- Forms the front and both side walls of a small electrical cabinet on a machine's end.
- The cabinet's other half is one bent sheet with back, floor and roof: 556 mm wide, 448 high, 180 deep. Its rear bends have 4 mm outside radius.
- Door: 560 x 448, about 4.5 kg, hinged on one side wall's front edge. Its gasket presses on a separate rim, 12 high, added round the opening.
- Latch: 56 from the door's free side, at mid-height. Its cam reaches 40 toward that side and turns in 2.1 mm behind the cabinet's front plane.
- A mounting plate of 480 x 378 must go in from the front. It sits 40 from each side and 34 above the underside.
- Motor cable: an M20 gland in the wall on the latch side, 30 from the back and 347 above the underside.
- Oil mist and dust outside. 60 a year.

A cabinet this deep is hard to fold from one sheet, because the walls bent first get in the way of the last bends. This half is therefore a simple trough: a front with two side walls 182 mm deep, which goes over the other half and is welded to it.

- **Material:** 2 mm DC01 sheet, which bends and welds well. It is laser-cut and folded, without press tools, and coated after welding.
- **Opening:** 500 x 388 mm, which leaves a border of 30 mm. The mounting plate passes with 10 mm at each side and at least 4 mm above and below.
- **Latch:** the border's edge is 26 mm from the latch's axis, so the 40 mm cam hooks 14 mm behind it. With 2 mm sheet the cam clears the border by 0.1 mm.
- **Rear corners:** the side walls are rounded to 4 mm there, to follow the other half's bends.
- **Cable:** a 20.5 mm hole takes the M20 gland.

The part in build123d (millimetres):

```python
"""Inverter frame, in the machine's coordinates: the cabinet's back lies at x = 0 and its front faces -x; its underside is at z = 268, and the wall on the latch side at y = 782."""

from typing import NamedTuple
from build123d import *

X, Y, Z = Vector(1, 0, 0), Vector(0, 1, 0), Vector(0, 0, 1)
CUT = Mode.SUBTRACT


class Span(NamedTuple):
    """The room that a piece or feature takes."""
    x0: float
    x1: float
    y0: float
    y1: float
    z0: float
    z1: float
    xc = property(lambda s: (s.x0 + s.x1) / 2)
    yc = property(lambda s: (s.y0 + s.y1) / 2)
    zc = property(lambda s: (s.z0 + s.z1) / 2)
    but = lambda s, **sizes: s._replace(**sizes)


def facing(at, way, x=None):
    """The place at a point with z along way."""
    return Plane(at, x_dir=x or (Y if abs(Vector(way).X) > 0.9 else X), z_dir=way).location


T = 2
GLAND_HOLE = 20.5
BED = Span(0, 2000, 0, 530, 100, 775)
SIDE_CABINET = Span(-182, BED.x0, 222, 782, 268, 716)
SIDE_FRAME_W = 30
MOTOR_GLAND = facing((-30, SIDE_CABINET.y1, 615), Y)
ON_BASE = (Align.CENTER, Align.CENTER, Align.MIN)


def across(axis, at):
    """The sketch plane square to an axis, and that axis: its coordinates are (y, z), (x, z) or (x, y)."""
    return {"x": (Plane.YZ.offset(at), X), "y": (Plane.XZ.offset(-at), Y), "z": (Plane.XY.offset(at), Z)}[axis]


def outline(points, plane=Plane.XY):
    """A sketch through corners (u, v) or (u, v, radius)."""
    with BuildSketch(plane) as sketch:
        Polygon(*[p[:2] for p in points], align=None)
        for u, v, r in (p for p in points if len(p) > 2 and p[2]):
            fillet(sketch.vertices().sort_by_distance((u, v, 0))[0], r)
    return sketch.sketch


def oblong(u0, u1, v0, v1, r=0):
    return [(u0, v0, r), (u1, v0, r), (u1, v1, r), (u0, v1, r)]


def prism(axis, points, a, b, mode=Mode.ADD):
    plane, way = across(axis, min(a, b))
    extrude(outline(points, plane), abs(b - a), dir=way, mode=mode)


def block(span, mode=Mode.ADD, r=0, axis="z"):
    """A block over a span; r rounds the edges that run along the axis."""
    sizes = [span[:2], span[2:4], span[4:]]
    length = sizes.pop("xyz".index(axis))
    prism(axis, oblong(*sizes[0], *sizes[1], r), *length, mode)


def pads(places, shape, a, b, mode=Mode.ADD):
    """At each place a round (d) or oblong (w, h) body from z = a to b."""
    with Locations(*[p * Pos(0, 0, a) for p in places]):
        if isinstance(shape, tuple):
            Box(*shape, b - a, align=ON_BASE, mode=mode)
        else:
            Cylinder(shape / 2, b - a, align=ON_BASE, mode=mode)


def beside(line, t):
    """The line moved to its left by t."""
    ways = [Vector(b[0] - a[0], b[1] - a[1]).normalized() for a, b in zip(line, line[1:])]
    normals = [Vector(-w.Y, w.X) for w in ways]
    pairs = zip([normals[0], *normals], [*normals, normals[-1]])
    return [tuple(Vector(*p[:2]) + (m + n) * (t / (1 + m.dot(n))))[:2] for p, (m, n) in zip(line, pairs)]


def fold(line, t=T, r=None):
    """The section of a sheet that lies to the left of the line (t < 0: to the right), bent with the inside radius r."""
    r = r or abs(t)
    turns = [((b[0] - a[0]) * (c[1] - b[1]) - (b[1] - a[1]) * (c[0] - b[0])) * t for a, b, c in zip(line, line[1:], line[2:])]
    near = [0, *(r + abs(t) * (turn > 0) for turn in turns), 0]
    far = [0, *(r + abs(t) * (turn < 0) for turn in turns), 0]
    return [(*p, q) for p, q in zip(line, near)] + [(*p, q) for p, q in zip(beside(line, t), far)][::-1]


def box_sizes(span, opening):
    """The place of a box that is open toward "+x", "-y" and so on, with z from its back; its width, height and depth."""
    s = Span(*span)
    dx, dy, dz = s.x1 - s.x0, s.y1 - s.y0, s.z1 - s.z0
    return {"+x": (facing((s.x0, s.y0, s.z0), X, Y), dy, dz, dx), "-x": (facing((s.x1, s.y1, s.z0), -X, -Y), dy, dz, dx), "+y": (facing((s.x1, s.y0, s.z0), Y, -X), dx, dz, dy),
            "-y": (facing((s.x0, s.y1, s.z0), -Y, X), dx, dz, dy), "+z": (Pos(s.x0, s.y0, s.z0), dx, dy, dz)}[opening]


def case_front(span, opening, rim, t=T):
    """The front trough of a box: the frame round the opening, with both side walls."""
    place, w, h, depth = box_sizes(span, opening)
    with BuildPart() as trough:
        prism("y", fold([(0, 0), (0, depth), (w, depth), (w, 0)], -t), 0, h)
        prism("x", [(0, 0, 2 * t), (h, 0, 2 * t), (h, depth), (0, depth)], 0, w, Mode.INTERSECT)
        block((rim, w - rim, rim, h - rim, depth - t, depth), CUT, r=3)
    add(trough.part.moved(place))


def pierce(places, shape, t=T):
    """Holes through a sheet that lies behind the places."""
    pads(places, shape, -t, 0, CUT)


with BuildPart() as part:
    case_front(SIDE_CABINET, "-x", SIDE_FRAME_W)
    pierce([MOTOR_GLAND], GLAND_HOLE)

result = part.part
```
